Under the deck of a welded aluminium shaking table, a strut has to tie a central foot to a front corner. Twenty are needed each year.

Datum: the foot's axis at the deck's underside, x toward the corner. The foot is a tube 160 mm across that reaches 386 mm down. The corner boss has its axis at x 963.8, is 110 mm across and reaches 176 mm down; over its top 25 mm it flares to 160 mm. A sloping skin will be welded to one side of your part, a little above its lower edge. That edge may slope from 391 mm down at the foot's axis to 141 mm at the boss's.

Allow 15 kN up or down at the boss, which is a quarter of the specimen at full acceleration. There is no heat treatment after welding.

The corner hangs on this part like a load on a cantilever, so its depth should follow the bending. It is 370 mm deep at the foot and 155 mm at the boss.

With a 20 mm plate, and no help from the deck, 15 kN gives about 30 MPa at the foot and about the same half-way out. The 6061 alloy holds about 110 MPa beside a weld that isn't heat-treated, so the plate won't yield. Fatigue is another matter: up and down, 30 MPa is a range of 60, and a sound weld across the pull stands about 25 for two million cycles. Even with a 300 mm strip of the 25 mm deck as an upper flange, the range at the foot is 33. So the part as drawn is too weak for lasting work at full load. Before it is made, the plate must grow from 20 to 30 mm, which with that strip brings the range down to 23, and both end seams must be bevelled and welded through. The skin beside it then ends 5 mm sooner. An even depth of 370 mm would only add weight at the corner.

Both ends stop at the posts' surfaces and above their lower ends, so the whole edge can be welded. The upper corner at the boss is cut off by 25 mm to clear its flare.

It is a flat laser-cut plate. The free lower edge is broken 0.4 mm on both sides for hands and paint; the other edges lie in seams and are drawn square, without the bevels of the two ends.

The model, in build123d:

```python
"""Hip rib."""

from build123d import *

CORNERS = (0, 120, 240)
BREAK = 0.4
TOP = 1635
PLATE_T = 20
DECK_T = 25
RIM = 860
BOSS_D = 110
BOSS_FLARE = 25
FEET_R = 425
FOOT_D = 160
RIB_LOW = 1219
RIB_HIGH = 1469
UNDER = TOP - DECK_T


def turned(point, angle):
    return Vector(point).rotate(Axis.Z, angle)


def outline(points, plane=Plane.XY):
    """A closed sketch through the points; a third number makes the way to that point an arc of this radius."""
    with BuildSketch(plane) as sketch:
        with BuildLine():
            for a, b in zip(points, [*points[1:], points[0]]):
                if len(b) == 3:
                    RadiusArc(a[:2], b[:2], b[2])
                else:
                    Line(a[:2], b)
        make_face()
    return sketch.sketch


FEET = [turned((0, -FEET_R), a) for a in CORNERS]
HIP_RIB = (FEET[0], Vector(RIM, -RIM))


def lower_edges(edges):
    """Those of an upright plate's outline that lie neither under the deck nor against a post."""
    return [edge for edge in edges if edge.center().Y < -BOSS_FLARE and abs((edge @ 1 - edge @ 0).X) > 0.01]


def upright(points, free=True):
    """A plate through points given as (along, height above the floor). A free lower edge is broken on both sides; the others lie in seams."""
    with BuildPart() as plate:
        extrude(outline([(p[0], p[1] - UNDER, *p[2:]) for p in points]), PLATE_T / 2, both=True)
        if free:
            chamfer(lower_edges(plate.edges()), BREAK)
    return plate.part


def rib_plate(foot, boss, low=RIB_LOW, free=True):
    span = (boss - foot).length
    a, b, rise = FOOT_D / 2, span - BOSS_D / 2, (RIB_HIGH - RIB_LOW) / span
    return upright([(a, UNDER), (a, low + a * rise), (b, low + b * rise), (b, UNDER - BOSS_FLARE), (b - BOSS_FLARE, UNDER)], free)


result = rib_plate(*HIP_RIB)
```
